- Holds the two ball bearings of a short gear shaft in a robot's wrist. It goes in and out with the shaft as one unit.
- Datum: the point where this shaft's axis meets that of its mating bevel gear; distances along the shaft.
- Bearings: 8 x 16 x 5 mm, outer faces at 19 and 40.5 mm. The outer rings must not creep.
- Housing: 24 mm bore; flat face at 36.5 mm with two M3 threads 25 mm either side of the axis.
- The bevel mesh is set by a shim, nominally 0.5 mm, on that face.
- A 45 mm seal seat in the same housing has its centre 52 mm away, square to the line of the threads. Leave metal round it.
- A 42 mm pinion turns from 42.5 mm outward.
- 4,800 rpm, gear forces up to about 90 N, in grease. 400 a year.

Both bearing seats must be round, in line and firm on thin rings, so I turn the sleeve from C45. Steel also expands with the bearings.

The body is 23.97 mm and slides into the 24 mm bore. It runs from 19 to 40.5 mm, with a seat 5 mm deep and 15.99 mm across at each end. That size grips the outer rings. Between them a rib of 13 mm bore, 11.5 mm long, keeps the bearings apart.

A flange from 37 to 40.5 mm rests on the shim, so changing the shim moves shaft and bevel gear together. The flange leaves 2 mm to the pinion. It is 58 mm long to reach the two M3 screws, whose heads lie just outside the pinion's rim.

A full round flange would run up to the seal seat, which begins 29.5 mm from the axis. I mill it to 34 mm across, which leaves over 10 mm of housing there.

The model, in CadQuery:

```python
"""Bearing sleeve."""

import cadquery as cq

CLEAR = {3: 3.4, 4: 4.5, 5: 5.5, 6: 6.6, 8: 9, 10: 11, 12: 13.5, 16: 18}
SLEEVE_START = 19
SLEEVE_END = 40.5
BEARING_SEAT_R = 7.995
SLEEVE_FLANGE_X = 37
SLEEVE_FLANGE_R = 29
SLEEVE_FLATS = 34
SLEEVE_HOLES = [(0, -25), (0, 25)]
BEARING_SLEEVE = [
    (BEARING_SEAT_R, SLEEVE_START),
    (11.5, SLEEVE_START),
    (11.985, SLEEVE_START + 0.5),
    (11.985, SLEEVE_FLANGE_X),
    (SLEEVE_FLANGE_R, SLEEVE_FLANGE_X),
    (SLEEVE_FLANGE_R, SLEEVE_END),
    (BEARING_SEAT_R, SLEEVE_END),
    (BEARING_SEAT_R, SLEEVE_END - 5),
    (6.5, SLEEVE_END - 5),
    (6.5, SLEEVE_START + 5),
    (BEARING_SEAT_R, SLEEVE_START + 5),
]

sleeve = cq.Workplane("XZ").polyline(BEARING_SLEEVE).close().revolve(360, (0, 0, 0), (0, 1, 0))

flats = (
    cq.Workplane("XY", origin=(0, 0, SLEEVE_FLANGE_X - 0.5))
    .pushPoints([(side * (SLEEVE_FLATS / 2 + 8), 0) for side in (-1, 1)])
    .rect(16, 62)
    .extrude(SLEEVE_END - SLEEVE_FLANGE_X + 1.5)
)

result = (
    sleeve.cut(flats)
    .copyWorkplane(cq.Workplane("XY", origin=(0, 0, SLEEVE_END)))
    .pushPoints(SLEEVE_HOLES)
    .hole(CLEAR[3], 4.5)
)
```
